Two posts carry a small circuit board behind a steel operator panel. Design the post; 400 are needed a year. Heights count from the panel's rear face.

- The panel is 1.5 mm thick and the board 1.6 mm. Each has a 4.4 mm clearance hole on the post's axis.
- An 8-32 UNC screw, 6.35 mm long under its head, comes through each hole. Each must engage at least one diameter (4.17 mm).
- In transit the panel screw is driven home with no panel under its head. The two tips must still stay 0.5 mm apart.
- Solder points hang 1.2 mm below the board and need 10 mm of air to the panel. The board's underside may be at most 17 mm up.
- Nearby solder joints leave a 12 mm circle round the axis.
- A hand on the board loads each post with 15 N toward the panel, 44.45 mm to one side of its axis.
- Dry room air, 15 to 50 °C.

Length comes first. The air gap needs 10 + 1.2 = 11.2 mm. The screws need more: 4.75 mm through the board, 6.35 mm in transit and 0.5 mm between tips make 11.6 mm. I take 12.7 mm, which leaves 11.5 mm of air and 1.6 mm between the tips.

One 8-32 thread runs right through, so either end can face the board and there is no blind hole to clear of chips.

The body is 6.35 mm hexagon bar, which a spanner can hold. It leaves 1.09 mm of wall at the flats and a 0.98 mm land round a 4.4 mm hole. A 4.76 mm bar would leave only 0.3 mm of wall.

The side load bends the post with 15 × 44.45 = 667 N·mm, about 30 MPa in the threaded section. Aluminium 6061-T6 yields near 275 MPa and cuts easily.

The bar is sawn, then faced at both ends on a lathe so that the post stands square, drilled and tapped. Chamfers of 0.3 mm on the outer corners and 0.1 mm at the bore remove the sharp edges, and tumbling takes off the remaining burrs.

CAD program (OpenSCAD, mm):

```openscad
// Standoff.

$fn = 96;

THREAD_D = 4.166;
STANDOFF_AF = 6.35;
STANDOFF_L = 12.7;
STANDOFF_CHAMFER = 0.3;
STANDOFF_LEAD_IN = 0.1;
STANDOFF_CORNERS = STANDOFF_AF * 2 / sqrt(3);

corner = STANDOFF_CORNERS / 2;
bore = THREAD_D / 2;
eps = 0.01;

// Bored blank; its chamfers run out just past the hexagon's corners
module section() {
    polygon([
        [bore + STANDOFF_LEAD_IN, 0],
        [corner - STANDOFF_CHAMFER, 0],
        [corner + eps, STANDOFF_CHAMFER + eps],
        [corner + eps, STANDOFF_L - STANDOFF_CHAMFER - eps],
        [corner - STANDOFF_CHAMFER, STANDOFF_L],
        [bore + STANDOFF_LEAD_IN, STANDOFF_L],
        [bore, STANDOFF_L - STANDOFF_LEAD_IN],
        [bore, STANDOFF_LEAD_IN]
    ]);
}

module standoff() {
    intersection() {
        rotate_extrude() section();
        translate([0, 0, -eps])
            cylinder(r = corner, h = STANDOFF_L + 2 * eps, $fn = 6);
    }
}

standoff();
```
